High in the side walls of a cleanroom air shower are bays with cables, which need a removable cover flush with the wall. Zero is the middle of the opening, at the top edge of the wall panel below.

- The opening is 876 mm wide between posts and 353 mm high up to a lintel. Leave an even gap of 2 mm.
- All round runs a recessed seat, 18 mm behind the wall's face, with foam tape 8 mm wide and 5 mm thick. The tape reaches 4 mm up from the lower edge, and should be squeezed by about a third.
- Four 12 mm posts with M5 threads end 17 mm above the seat, at x = ±422 mm and heights of 51 and 316 mm. Welded frames may put them 2 mm out any way.
- Screws have captive washers of 15 mm.
- The face is wiped with 70% isopropanol and must have no sharp edges.
- 600 a year.

The cover is a shallow tray, since its folded rim does the sealing and also stiffens a large thin sheet. With 2 mm of gap all round it measures 872 x 349 mm.

The sheet is 1 mm thick, so on posts 17 mm high its face comes to 18 mm, flush with the wall. The posts take the screws' force, and tightening harder cannot crush the foam. The rim is 14.7 mm deep. That leaves 18 - 14.7 = 3.3 mm for the 5 mm tape, a squeeze of 34%. The lower rim stands 2 to 3 mm up, still on the tape.

The four holes are 9 mm, so an M5 screw can sit 2 mm off centre any way. The 15 mm washer still covers the hole then, by 1 mm.

It is laser cut and folded from 304, which bears the isopropanol bare. At 600 a year a panel of this size would not pay for press tools. The flanges meet at the corners below small reliefs, and the folds turn the sheet's outer edges to the back.

Left open, each relief leaves a 2.3 mm square notch in the face, with raw cut edges that a wiping hand can catch, and a 1.3 mm hole past the rim into the bay. So all four corners are welded shut, down the whole depth of the rim, and ground smooth to the folds' outside radius of 2 mm. The model shows them finished.

The model, in build123d:

```python
"""Upper panel. The origin is the middle of its face, 176.5 mm above the brief's zero; y points up and z out of the wall.
Heights named _Z count from the underside of the air shower, where the brief's zero lies at 1649."""

from build123d import *

ON = (Align.CENTER, Align.CENTER, Align.MIN)
SIDES = (-1, 1)
DEPTH = 2000
MODULE = DEPTH / 2  # length of a side cabinet
THIN = 1  # thickness of the sheet
FLOAT_HOLE = 9
POST_W = 62
OPENING = MODULE - 2 * POST_W
REBATE = 18
LINTEL_Z = 2002
PANEL_GAP = 2
PANEL_W = OPENING - 2 * PANEL_GAP
HIGH_SEAM_Z = 1650
UPPER_PANEL_H = LINTEL_Z - HIGH_SEAM_Z - 1.5 * PANEL_GAP
UPPER_PANEL_Z = HIGH_SEAM_Z + (PANEL_GAP + UPPER_PANEL_H) / 2
PANEL_SCREW_X = 422
UPPER_SCREW_Z = (1700, 1965)
TAPE_T = 5
TAPE_SQUEEZE = 0.34
PANEL_RIM = REBATE - TAPE_T * (1 - TAPE_SQUEEZE)  # the rim's edge presses into the tape


def slab(length, width, low, high, mode=Mode.ADD):
    with Locations((0, 0, low)):
        Box(length, width, high - low, align=ON, mode=mode)


def pierce(places, diameter, reach=5):
    """Holes through what lies within reach of each place, along its z."""
    with Locations(*places):
        Cylinder(diameter / 2, 2 * reach, mode=Mode.SUBTRACT)


def tray(length, width, depth, t, radius=None):
    """A panel with its face on z = 0 and four flanges folded down. Its corners are welded shut and ground to the bends' outside radius."""
    bend = radius or t
    with BuildPart(mode=Mode.PRIVATE) as panel:
        slab(length, width, -depth, 0)
        fillet(panel.edges().sort_by(Axis.Z)[4:], bend + t)  # all but the four edges at the open back
        with BuildPart(mode=Mode.SUBTRACT) as hollow:
            slab(length - 2 * t, width - 2 * t, -depth, -t)
            fillet(hollow.edges().sort_by(Axis.Z)[4:], bend)
    return panel.part


with BuildPart() as panel:
    add(tray(PANEL_W, UPPER_PANEL_H, PANEL_RIM, THIN))
    pierce([(side * PANEL_SCREW_X, z - UPPER_PANEL_Z) for side in SIDES for z in UPPER_SCREW_Z], FLOAT_HOLE)

result = panel.part
```
